The elbow of a robot arm has a large opening in its left side, looking forward, through which its motor and cable leads are fitted and serviced, and it needs a removable closure to IP40 that matches the arm's cast look. The flat rim is 13 mm wide, and its outer edge follows two circles joined by tangents: 102.4 mm radius about the elbow axis, and 57.4 mm radius about a point 45 mm forward and 110 mm up; six M5 threads lie in the rim at (95, −13), (0, −96), (−90, −33), (−79, 55), (96, 114) and (28, 158) mm, forward and up from the axis. The motor's round tail, 61 mm across, stands 4 mm out of the rim on the axis, the closure carries no load but knocks, and 400 a year are made.

The motor stands out past the rim, so a flat plate will not do; the closure must be a shell. At 400 a year a sand casting in A356 is cheaper to start than a die-cast or pressed one, and its painted cast skin matches the housing's.

The outline follows the rim's two circles. The shell is 50 mm high with a 4 mm roof and 4.5 mm sides, which leaves 42 mm between the motor's tail and the roof. Its sides lean by 2.5° so that the pattern draws, and the outer edge is rounded by 12 mm, the inner by 8.

The screws go down open-sided wells of 14 mm to seats only 4 mm thick, so M5 x 12 screws serve instead of long ones. The wells widen outward by 1.5° and are cast, with a thick boss round each on the inside. Only the rim face is machined, from 2.5 mm of stock, and the six holes drilled.

The model, in CadQuery:

```python
"""Elbow side cover, for the elbow's left side, here called the far side. The origin lies on the elbow axis in the plane of the rim; x runs forward, y down and z outward. ELBOW_CROWN is in the elbow's own frame: x forward, y to the left and z up."""

import math
import cadquery as cq

STOCK = 2.5  # left on cast faces that are machined
CLEARANCE = {3: 3.4, 4: 4.5, 5: 5.5, 6: 6.6, 8: 9, 10: 11, 12: 13.5, 14: 15.5}


def polar(radius, degrees):
    return radius * math.cos(math.radians(degrees)), radius * math.sin(math.radians(degrees))


ELBOW_R = 105
ELBOW_CROWN = (45, 110, 60)  # the second circle of the far side's outline: x, z, radius
SIDE_COVER_H, COVER_WALL, SIDE_SCREW_INSET, SIDE_SCREW_ANGLES = 50, 4, 6.5, ((8, 90, 160, 215), (-4, -110))


def egg(inset=0.0):
    """The far side of the elbow, in the frame of its cover: each circle, and the angle at which the flanks touch them."""
    x, z, r = ELBOW_CROWN
    return ((0, 0), ELBOW_R - 2.6 - inset), ((x, -z), r - 2.6 - inset), math.degrees(math.atan2(-z, x)), math.degrees(math.acos((ELBOW_R - r) / math.hypot(x, z)))


def side_screw_points():
    (_, big), ((x, y), small), _, _ = egg(SIDE_SCREW_INSET)
    return [*(polar(big, angle) for angle in SIDE_SCREW_ANGLES[0]), *((x + u, y + v) for u, v in (polar(small, angle) for angle in SIDE_SCREW_ANGLES[1]))]


SIDE_SEAT = 4


def egg_outline(inset, z):
    (c1, r1), (c2, r2), heading, spread = egg(inset)
    on = lambda c, r, angle: tuple(u + v for u, v in zip(c, polar(r, heading + angle)))
    return (
        cq.Workplane("XY", origin=(0, 0, z))
        .moveTo(*on(c1, r1, spread))
        .threePointArc(on(c1, r1, 180), on(c1, r1, -spread))
        .lineTo(*on(c2, r2, -spread))
        .threePointArc(on(c2, r2, 0), on(c2, r2, spread))
        .close()
    )


SIDE_NOTCH_D = 14


def at_screws(d, z, height, taper=0):
    """A round piece at each screw, d wide at its foot."""
    return cq.Workplane("XY", origin=(0, 0, z)).pushPoints(side_screw_points()).circle(d / 2).extrude(height, taper=taper)


def side_cover_casting():
    height = SIDE_COVER_H + STOCK
    cover = egg_outline(0, -STOCK).extrude(height, taper=2.5).faces(">Z").edges().fillet(12)
    hollow = egg_outline(COVER_WALL + 0.5, -STOCK).extrude(height - COVER_WALL, taper=2.5).faces(">Z").edges().fillet(8)
    boss_d = SIDE_NOTCH_D + 11 - 2 * height * math.tan(math.radians(2))
    hollow = hollow.cut(at_screws(boss_d, -STOCK, height, taper=-2))
    return cover.cut(hollow).cut(at_screws(SIDE_NOTCH_D, SIDE_SEAT, SIDE_COVER_H, taper=-1.5))


result = (
    side_cover_casting()
    .cut(cq.Workplane("XY").rect(1200, 1200).extrude(-40))
    .cut(at_screws(CLEARANCE[5], 0, SIDE_SEAT))
)
```
